The position sensor of a small steering servo must follow the output gear with no lost motion, and your part joins the two.

Take the gear's axis and the shoulder of the sensor's shaft as datum. Above that shoulder stands a flat blade, 3.0 mm wide, 1.2 mm thick and 1.3 mm high. Around it the gear has a hexagonal socket, 5.0 mm across flats and 1.6 mm deep, with its mouth level with the shoulder. The socket is drilled 5.1 mm before it is broached, which takes away the middle 1.0 mm of each flat. The blade's width lies along a corner-to-corner line of the hexagon.

Only the sensor's friction has to be turned, through 94 degrees each way. The part is pushed up into the gear first, and the gear is then lowered onto the blade by hand. Sizes of both neighbours vary by a few hundredths. There is grease nearby. We build 100,000 servos a year, one in each.

Play here would show directly as steering error, but a solid press on both sides would need tolerances that a small moulding cannot hold. So the body is loose and small ribs take up the play.

It is a PA6 hexagon, 4.9 mm across flats and 1.3 mm high, with a slot of 3.1 x 1.3 mm. Four rounded ribs outside measure 5.1 mm across, against the 5.0 mm socket. On each side two stand 1.8 mm apart, clear of the drilled middle of the flat. Four more in the slot leave 1.1 mm for the 1.2 mm blade. Each pair is 0.1 mm tight and crushes to fit. Nylon is soft enough for that, and the load is only friction.

The ribs have lead-ins on the side where each neighbour enters: outside at the top, inside at the bottom. Two corners of the hexagon are cut flat to 5.1 mm, so that the gate's scar stays clear of the socket.

CAD program (CadQuery, mm):

```python
"""Potentiometer key."""

import math

import cadquery as cq

UP = (True, True, False)
lead_in = 0.3
key_af, key_h, key_play, key_flats = 5.0, 1.3, 0.1, 5.1  # a hexagon in the gear's socket
key_rib_d, key_rib_pitch, key_press = 0.6, 1.8, 0.1  # crush ribs take all play out of the feedback
pot_shaft_d = 3.0
blade_t = 1.2

key = (
    cq.Workplane("XY")
    .polygon(6, (key_af - key_play) / math.cos(math.pi / 6))
    .extrude(key_h)
    .faces(">Z")
    .chamfer(lead_in)
    # a flat keeps the gate's scar out of the fit
    .intersect(cq.Workplane("XY").box(key_flats, key_af, key_h, centered=UP))
    .cut(cq.Workplane("XY").box(pot_shaft_d + key_play, blade_t + key_play, key_h, centered=UP))
)

# crush ribs, each with its lead-in: outside for the gear's socket, inside for the blade
r, outer_h = key_rib_d / 2, key_h - lead_in
outer_ribs = (
    cq.Workplane("XY")
    .rarray(key_rib_pitch, key_af + key_press - key_rib_d, 2, 2)
    .circle(r)
    .extrude(outer_h)
    .faces(">Z")
    .chamfer(r / 2)
)
inner_ribs = (
    cq.Workplane("XY")
    .rarray(key_rib_pitch, blade_t - key_press + key_rib_d, 2, 2)
    .circle(r)
    .extrude(key_h)
    .faces("<Z")
    .chamfer(r / 2)
)

result = key.union(outer_ribs).union(inner_ribs)
```
